A carriage on air bearings carries an encoder read head and a limit switch that look at a fixed beam. Design what holds them; 12 a year.

Datum: middle of the read head's mounting face, x along the travel, y up, z toward the carriage. The head is 36 x 17 mm, lies at z −17 to 0 and has M3 threads at x ± 12, y 0. The beam is at z −18. The carriage's front face is at z 7 and reaches down to y 40, with M4 threads at x ± 12, y 47. The switch is an M8x1 barrel, 30 mm long, on x 0, y −14. Its tip belongs at z −13 and must be adjustable, with a lock nut on the carriage side. The granite face is at y −38. The carriage accelerates at up to 37 m/s², and the head must not lag by more than 0.1 µm.

Head and carriage face are parallel and 7 mm apart, so a flat plate 7 mm thick fills the space and needs no step. It is milled from mild steel in two set-ups and nickel-plated.

The plate is as wide as the head, 36 mm, and hangs from y 54 down to −22, which leaves 16 mm over the granite. The direction that matters is x, and there it stands on edge. From the carriage's lower edge to the head it is a 40 mm cantilever with a stiffness of about 268 kN/mm in bending. Plate, head and switch weigh some 180 g and pull with 6.7 N at full acceleration, so the head lags by about 0.025 µm, and shear adds 0.016 µm. The head also stands out in front of the plate: its 18 g pull 12 mm from the plate's middle and twist it with 8 N·mm. With a torsion constant of 3600 mm⁴ over the 40 mm, that adds 0.023 µm at the reading face, 20.5 mm from the plate's middle.

Together that is some 0.06 µm, which meets the 0.1 µm. The twist decides the material: in 6061 it alone would take 0.07 µm, and the same plate would lag by some 0.12 µm in all and miss the limit by about 0.02 µm. For this the carriage carries 95 g more.

The M3 and M4 screws pass through plain holes. The switch screws into an M8x1 thread cut through the plate, so its gap is set by turning it and then locked. Its barrel clears the head by 1.5 mm.

CAD program (OpenSCAD, mm):

```openscad
// Head bracket. Hangs from the carriage's front, and turns the read head and limit switch to the beam.
// Mild steel, nickel-plated: in 6061 it would twist too far under the read head.

$fn = 96;

X_LIMIT_D = 8;
X_LIMIT_H = 24;
BEAM_Y = [205, 305];
HEAD_L = 36;
HEAD_T = 17;
HEAD_GAP = 1;
TUB_H = [78, 138];
TUB_Y = 180;
POCKET_H = 92;
X_SCALE_H = 38;  // the datum's height over the granite
M3_CLEAR = 3.4;
M4_CLEAR = 4.5;
X_HEAD_BRACKET_T = BEAM_Y[0] - HEAD_GAP - HEAD_T - TUB_Y;
SCREW_SPACING = 24;
CORNER_R = 2;
eps = 0.01;

function mid(pair) = (pair[0] + pair[1]) / 2;
function span(pair) = pair[1] - pair[0];
function about(size, middle = 0) = [middle - size / 2, middle + size / 2];

// A plate with its edges along z rounded.
module block(x, y, z, radius) {
    translate([x[0], y[0], z[0]])
        linear_extrude(span(z))
            offset(r = radius) offset(delta = -radius)
                square([span(x), span(y)]);
}

// A hole through the bracket.
module bore(x, y, d) {
    translate([x, y, -eps])
        cylinder(d = d, h = X_HEAD_BRACKET_T + 2 * eps);
}

difference() {
    block(about(HEAD_L), [X_LIMIT_H - X_LIMIT_D - X_SCALE_H, POCKET_H - X_SCALE_H], [0, X_HEAD_BRACKET_T], CORNER_R);

    for (x = about(SCREW_SPACING)) {
        // read head screws
        bore(x, 0, M3_CLEAR);
        // screws to the carriage
        bore(x, mid([TUB_H[0], POCKET_H]) - X_SCALE_H, M4_CLEAR);
    }

    // limit switch
    bore(0, X_LIMIT_H - X_SCALE_H, X_LIMIT_D);
}
```
